The right rear arm of a folding drone turns by 180 degrees on this pin, which stays fixed to the frame; 100,000 a year. Distances run outward along the hinge axis from its seat; the axis rises 5.6 degrees outward.

- Frame: two bosses with 2 mm pilots for 2.5 mm screws, 8.5 and 16 mm inward of the seat. Their level lower faces are 0.3 mm above the seat's centre.
- A shim, bore 8.1, outside 10.4, lies on the seat from 0 to 0.8.
- The arm's sleeve has an 8 mm bore from 1.3 on, and a 3.96 mm hole from 14.4 to 15.8. A 4 x 8 x 0.3 washer and a DIN 6799 2.3 clip follow. A cover closes at 18.1.
- A spring of 5 mm inside diameter pushes with up to 112 N from 2.6.
- A cam slides between 10.3 and 11. Its 4.7 mm hole has flats 3.1 apart, whose normals point aft and 5.8 degrees down.
- Loads: 0.5 N m bending and 70 N downward at the seat, 0.3 N m twist.

Bearing, spring seat, cam guide and mounting all meet in one small piece, which suits metal injection moulding in 420 stainless steel, hardened against wear.

The shank is 4.6 mm thick. Bending of 0.5 N m gives 32M/πd³ = 52 MPa, little for this steel; a 0.4 mm fillet eases the step at the collar. That collar, 7.9 mm across, carries the sleeve's mouth and seats the spring. At the far end a 3.9 mm journal carries the sleeve's floor, so the two bearings stand well apart.

Two flats, 3 mm apart, start at 10 mm and run to the tip, so that the cam goes on from the end and cannot turn. Their 5.8 degree twist makes the pin right-handed.

A 10.2 mm disc backs the shim. Behind it a level tang, 7.4 mm wide and 3 mm thick, lies under both frame bosses and has 2.8 mm holes for their screws; across the first, 0.5 + 0.6 N m gives 160 MPa.

The part in CadQuery (millimetres):

```python
"""Rear hinge pin right. X runs level and inward, Z up; the origin is halfway through the tang's thickness, 1.2 below the seat's centre."""

import math
import cadquery as cq

REAR_DROOP = 3
REAR_ROLL = 7.5
REAR_SKEW = 66
COLLAR_D = 7.9
COLLAR_END = 2.6
PIN_D, PIN_FILLET, PIN_FLATS, JOURNAL_D, PIN_END = 4.6, 0.4, 3, 3.9, 17.8
SLEEVE_NECK = 9.4
SLEEVE_END = 15.8
HINGE_WASHER = (4, 8, SLEEVE_END, SLEEVE_END + 0.3)  # DIN 988 4 x 8 x 0.3: bore, diameter, from, to
CAM_Z = 11
CAM_T = 1.8
CAM_RISE = 0.7
TANG_W, TANG_T, TANG_DROP, TANG_HOLES = 7.4, 3, 1.2, (8.5, 16)
TANG_CLEAR = 2.8
CLIP_GROOVE, CLIP_T = 2.3, 0.6  # DIN 6799 2.3


def turn(axis, degrees):
    return cq.Location((0, 0, 0), axis, degrees)


def rear_seat():
    """The pin's seat in the tang's frame, with the pin's axis in the XZ plane."""
    hinge = (
        turn((0, 1, 0), REAR_DROOP)
        * turn((1, 0, 0), -REAR_ROLL)
        * turn((0, 0, 1), -REAR_SKEW)
        * turn((0, 1, 0), 90)
    )
    x, y, _ = (hinge * cq.Location((0, 0, 1))).toTuple()[0]
    heading = math.degrees(math.atan2(-y, -x))  # X inward
    return cq.Location((0, 0, TANG_DROP)) * turn((0, 0, 1), -heading) * hinge


def pin_shank(start):
    """Collar, filleted shank, two flats for the cam, journal, and the clip's groove."""
    r, journal, groove, step, clip = PIN_D / 2, JOURNAL_D / 2, CLIP_GROOVE / 2, CAM_Z + CAM_T, HINGE_WASHER[3]
    shank = (
        cq.Workplane("XZ")
        .moveTo(0, start)
        .lineTo(COLLAR_D / 2, start)
        .lineTo(COLLAR_D / 2, COLLAR_END - 0.3)
        .lineTo(COLLAR_D / 2 - 0.3, COLLAR_END)
        .lineTo(r + PIN_FILLET, COLLAR_END)
        .tangentArcPoint((r, COLLAR_END + PIN_FILLET), relative=False)
        .lineTo(r, step - 0.2)
        .lineTo(journal, step)
        .lineTo(journal, clip)
        .lineTo(groove, clip)
        .lineTo(groove, clip + CLIP_T + 0.05)
        .lineTo(journal, clip + CLIP_T + 0.05)
        .lineTo(journal, PIN_END - 0.5)
        .lineTo(groove, PIN_END)
        .lineTo(0, PIN_END)
        .close()
        .revolve(360, (0, 0), (0, 1))
        .rotate((0, 0, 0), (0, 0, 1), 25)
    )
    flats_from = CAM_Z - CAM_RISE - 0.3
    flats = (
        cq.Workplane("XY", origin=(0, 0, flats_from))
        .pushPoints([(0, PIN_FLATS / 2 + 1), (0, -PIN_FLATS / 2 - 1)])
        .rect(6, 2)
        .extrude(PIN_END + 1 - flats_from)
    )
    return shank.cut(flats)


def make_rear_pin_left():
    neck = cq.Workplane("XY", origin=(0, 0, -0.6)).circle((SLEEVE_NECK + 0.8) / 2).extrude(0.6)
    pin = pin_shank(-2.8).union(neck)
    tang = (
        cq.Workplane("XY")
        .box(TANG_HOLES[1] + 3.4 - 1.5, TANG_W, TANG_T, centered=(False, True, True))
        .translate((1.5, 0, 0))
        .edges("|Z and >X")
        .fillet(3)
        .faces(">Z")
        .workplane(origin=(0, 0, 0))
        .pushPoints([(x, 0) for x in TANG_HOLES])
        .hole(TANG_CLEAR)
    )
    return tang.union(cq.Workplane(obj=pin.val().moved(rear_seat())))


piece = make_rear_pin_left()

result = piece.mirror("XZ")
```
